- Locks a surge arrester onto five busbars by itself when pushed on; one pull frees all five.
- Datum: X from the middle bar, Y forwards from 10 mm behind the bars' front faces, Z from the case's side face.
- Bars 12 wide (X) at X 0, ±40, ±80, filling Y 5 to 10; they enter from Y 0.
- Channel in the case: Z 13 to 27.7, Y 17 to 20, ending at X 113.2. Openings beside each bar run from 13.3 to 4.5 mm on its -X side.
- The case's feet flank each bar from 6.3 to 13 mm off its middle, Y 0 to 10, with a lead-in that starts 8.3 mm out. On the -X side they leave Z 12.8 to 27.7 free.
- The case's end skirt, X -116 to -112 and below Y 10, is open for the pull loop from Z 1.8 to 16.5.
- Travel 4 mm towards -X.
- Return spring 6 mm outside, 4.4 mm inside, 20 mm long from X 90.2 to 110.2, at Y 23, Z 22. It pushes towards +X with 14 N, 24 N at full travel.
- A screwdriver from the front pulls with up to 50 N, past the case's end at X -116 and below Y 10.
- Close to live copper, up to 40 °C.
- Quantity: 30,000 a year.

The five hooks must move together and insulate, so slide, hooks and pull loop are one PA6-GF30 V0 moulding.

Each hook reaches 1.8 mm behind its bar with 0.2 mm of play. The 4 mm travel therefore clears the bar by 2.2 mm. The stems are 2.8 mm thick and stay rigid; the spring does the yielding.

On the way in, the bar meets a ramp at 35° to the push, which drives the slide back without the screwdriver. A flatter lead-in before it catches a bar that arrives off centre.

The loop at the end has a pocket of about 7.6 x 6.6 mm for the screwdriver, open to the front and made by a side core. At the other end a 4 mm peg, 6 mm long, keeps the spring in line.

CAD program (CadQuery, mm):

```python
"""Locking slide."""

from math import radians, tan
import cadquery as cq

WALL = 1.8
DRAFT = 0.6
PLAY = 0.2
PITCH, BAR_W, BAR_T = 40, 12, 5
BARS = [k * PITCH for k in (2, 1, 0, -1, -2)]
EARTH = BARS[-1]
FAR = 115
BASE = 10
BODY_W = 29.5
SKIRT_END = -112
FLOOR = BODY_W - WALL
FOOT_IN = BAR_W / 2 + 0.3
FOOT_OUT = 13
FOOT_LEAD = (2, 4)
LOOP_END, LOOP_Z, LOOP_H, LOOP_WALL, LOOP_R = -122, (5, 16), 4.5, 1.7, 2.8
STEM = 2.8
TAIL_T = 2.5
TAIL_END = -106
HOOK_REACH, HOOK_PLAY, HOOK_LAND, HOOK_RAMP = 1.8, 0.2, 0.6, 35
SLIDE_Y = (17.1, 19.8)
SLIDE_Z = (13, FLOOR - PLAY)
SLIDE_END = FAR - WALL - PLAY
LATCH_SPRING_Y = 23
LATCH_SPRING_Z = 22
LATCH_PEG = (4, 6)


def drafted(x0, x1, y0, y1, z0, z1):
    """A block from z0 to z1, narrowing toward z1 by the mould's draft."""
    return (
        cq.Workplane("XY", origin=((x0 + x1) / 2, (y0 + y1) / 2, z0))
        .rect(x1 - x0, y1 - y0)
        .extrude(z1 - z0, taper=DRAFT)
    )


def loop_core(reach):
    """The pull loop's pocket, for a screwdriver."""
    eye = (
        cq.Sketch()
        .rect(LOOP_Z[1] - LOOP_Z[0] - 2 * LOOP_WALL, SKIRT_END - LOOP_END - 2 * LOOP_WALL)
        .vertices()
        .fillet(LOOP_R - LOOP_WALL)
    )
    y0 = BASE - LOOP_H + 1
    return (
        cq.Workplane("ZX", origin=((LOOP_END + SKIRT_END) / 2, y0, sum(LOOP_Z) / 2))
        .placeSketch(eye)
        .extrude(BASE + reach - y0, taper=-DRAFT)
    )


heel, catch, tail = FOOT_IN + STEM, BASE - BAR_T - HOOK_PLAY, (BASE - PLAY - TAIL_T, BASE - PLAY)
tip, rise = HOOK_REACH - BAR_W / 2, catch - HOOK_LAND
ramp = (-FOOT_IN - FOOT_LEAD[0], 0), (-FOOT_IN, rise - (FOOT_IN + tip) / tan(radians(HOOK_RAMP))), (tip, rise)  # it starts where the feet's lead-in does
loop = (LOOP_END, SKIRT_END, tail[1] - LOOP_H, tail[1])

# a hook behind each 12 x 5 bar
hook = (
    cq.Workplane("XY", origin=(0, 0, SLIDE_Z[0]))
    .polyline([(-heel, 0), *ramp, (tip, catch), (-heel, catch)])
    .close()
    .extrude(SLIDE_Z[1] - SLIDE_Z[0], taper=DRAFT)
    .union(drafted(-heel, -FOOT_IN, rise, SLIDE_Y[1], *SLIDE_Z))
)

slide = drafted(EARTH - heel, SLIDE_END, *SLIDE_Y, *SLIDE_Z).union(
    drafted(SLIDE_END - STEM, SLIDE_END, SLIDE_Y[0], LATCH_SPRING_Y + 3.5, *SLIDE_Z)
)
for x in BARS:
    slide = slide.union(hook.translate((x, 0, 0)))

# the tail and its pull loop
slide = (
    slide.union(drafted(LOOP_END, EARTH - FOOT_IN - 1, *tail, *SLIDE_Z))
    .union(drafted(*loop, *SLIDE_Z))
    .union(drafted(LOOP_END, EARTH - FOOT_OUT - 1, *tail, SLIDE_Z[0], LOOP_Z[0]))
    .union(drafted(*loop, SLIDE_Z[0], LOOP_Z[0]))
    .cut(
        cq.Workplane("XY", origin=(LOOP_END - 1, 0, LOOP_Z[1])).box(
            TAIL_END - LOOP_END + 1, BASE, FLOOR - LOOP_Z[1], centered=False
        )
    )
)
slide = (
    slide.edges("|Y")
    .filter(lambda e: e.Center().x < LOOP_END + 1 and e.Length() < LOOP_H - 0.01)
    .fillet(LOOP_R)
    .cut(loop_core(1))
)

# the latch spring's peg
peg = (
    cq.Workplane("YZ", origin=(SLIDE_END - STEM - LATCH_PEG[1], LATCH_SPRING_Y, LATCH_SPRING_Z))
    .circle(LATCH_PEG[0] / 2)
    .extrude(STEM + LATCH_PEG[1] - 1)
)

result = slide.union(peg)
```
